A guard for two of the robot's corners, to take scrapes against racks. Two per robot, 600 a year, indoors, black.

It fits the edge of a 6 mm top cover whose faces are at z = 314 and 320 above the floor. The cover's two edges meet in a 55 mm radius. Measured from where they would cross, one edge runs 230 mm and the other 180 mm; there they turn inward, at 39° and 53° to their own lines. Seen from outside the corner, the longer edge runs to the left; the robot's other two corners are mirror images and have their own guard. The neighbouring bumpers are cut along those slants, so this one must finish there too.

Under the cover's edge the body wall's top is at z = 310. Lamps and stop buttons on the wall need everything below z = 290 free. Shelf legs pass the robot, so stay within 30 mm of the cover's edge. The guard mustn't stand above the cover. It has to look closed from the ends.

A curved guard with closed, slanted ends can't be cut from a straight profile, and 600 a year repays a simple mould. It is injection moulded in ABS, open side down, and gated under the rim where the mark is hidden.

The section stands 23 mm out, from z = 291 to 319, just above the lamps and just under the cover's top. Walls are 3 mm throughout, so they cool evenly. The upper outer edge has a 12 mm radius.

A flat lip, 3 mm thick, reaches 15 mm under the cover and is bonded there. It fits the 4 mm between cover and body wall. No face needs a side core: all are formed from above or below.

The outer wall leans 0.6 mm over its height and the ends have 3° of draft. The ends finish 2 mm short of the slant lines at the top, which leaves a joint to the next bumper.

The part in FreeCAD (millimetres):

```python
"""Plain corner bumper. x and y are measured from the robot's middle, z from the floor; the cover's edges would cross at x = 652, y = -432."""

import math
import FreeCAD as App
import Part
from FreeCAD import Vector

COVER_X, COVER_Y, COVER_R = 652, 432, 55
HATCH_X, HATCH_Y = 621, 407
CORNER_END_X, CORNER_END_Y = 422, 252  # where the top cover's edges turn inward
HATCH_END_X, HATCH_END_Y = 391, 229
BUMPER_W, BUMPER_BOTTOM, BUMPER_TOP, BUMPER_R, BUMPER_WALL, BUMPER_LIP, BUMPER_SETBACK = 23, 291, 319, 12, 3, 15, 2
BASE_TOP, PAD_T, TOP_T = 322, 2, 6
TOP_Z = BASE_TOP - PAD_T
RAIL_TOP = TOP_Z - TOP_T
X, Y, Z = Vector(1, 0, 0), Vector(0, 1, 0), Vector(0, 0, 1)


def outline(corners):
    """A face through corners (u, v), or (u, v, radius) where a corner is round; u runs along x and v along z."""
    points, ends = [Vector(c[0], 0, c[1]) for c in corners], []
    for k, (corner, p) in enumerate(zip(corners, points)):
        if len(corner) < 3:
            ends.append((p, None, p))
            continue
        r = corner[2]
        a = (points[k - 1] - p).normalize()
        b = (points[(k + 1) % len(points)] - p).normalize()
        half = math.acos(max(-1, a.dot(b))) / 2
        middle = p + (a + b).normalize() * (r / math.sin(half) - r)
        ends.append((p + a * (r / math.tan(half)), middle, p + b * (r / math.tan(half))))
    edges = []
    for (start, middle, end), (following, _, _) in zip(ends, ends[1:] + ends[:1]):
        if middle is not None:
            edges.append(Part.Arc(start, middle, end).toShape())
        if (following - end).Length > 1e-6:
            edges.append(Part.LineSegment(end, following).toShape())
    return Part.Face(Part.Wire(edges))


def bumper_sections():
    """Out from the top cover's edge, and up: the bumper's wall, and what closes its ends."""
    wall, lip, under = BUMPER_WALL, RAIL_TOP - BUMPER_WALL, BUMPER_TOP - BUMPER_WALL
    inside = [(BUMPER_W - wall, BUMPER_BOTTOM), (BUMPER_W - wall - 0.6, under, BUMPER_R - wall), (wall + 0.3, under, 1), (wall + 0.2, lip), (-BUMPER_LIP, lip)]
    shell = [(-BUMPER_LIP + 0.1, lip + wall), (0.2, lip + wall), (0.3, BUMPER_TOP), (BUMPER_W - 0.6, BUMPER_TOP, BUMPER_R), (BUMPER_W, BUMPER_BOTTOM)] + inside
    end = inside[:-1] + [(0.5, lip), (1, BUMPER_BOTTOM)]
    return shell, end


def round_the_corner(section):
    """A section led round the cover's corner at +x, +y; the finished bumper is mirrored to -y."""
    x, y = COVER_X - COVER_R, COVER_Y - COVER_R
    face = outline(section).translated(Vector(COVER_X, y, 0))
    centre = Vector(x, y, 0)
    corner = face.revolve(centre, Z, 90)
    along_y = face.extrude(Y * -(y - HATCH_END_Y + 10))
    along_x = face.rotated(centre, Z, 90).extrude(X * -(x - HATCH_END_X + 10))
    return corner.multiFuse([along_y, along_x]).removeSplitter()


def bumper_ends(inset=0):
    """The two drafted planes that end a corner bumper, as (origin, normal); their normals point into it."""
    ends = (
        (Vector(COVER_X, CORNER_END_Y, 0), Vector(HATCH_END_Y - CORNER_END_Y, COVER_X - HATCH_X, 0).normalize()),
        (Vector(CORNER_END_X, COVER_Y, 0), Vector(COVER_Y - HATCH_Y, HATCH_END_X - CORNER_END_X, 0).normalize()),
    )
    return [(at + way * (BUMPER_SETBACK + inset) + Z * BUMPER_TOP, way - Z * math.tan(math.radians(3))) for at, way in ends]


def beyond(plane):
    """What lies just outside one end of a corner bumper."""
    origin, normal = plane
    box = Part.makeBox(120, 120, 60, Vector(-60, -60, -60))
    box.Placement = App.Placement(origin, App.Rotation(Z, normal))
    return box


hand = -1

shell, end = bumper_sections()
bumper = round_the_corner(shell)
bumper = bumper.multiFuse([round_the_corner(end).common(beyond(plane)) for plane in bumper_ends(BUMPER_WALL)]).removeSplitter()
for plane in bumper_ends():
    bumper = bumper.cut(beyond(plane))
bumper = bumper.removeSplitter()
if hand < 0:
    bumper = bumper.mirror(Vector(0, 0, 0), Y)

result = bumper
Part.show(result)
```
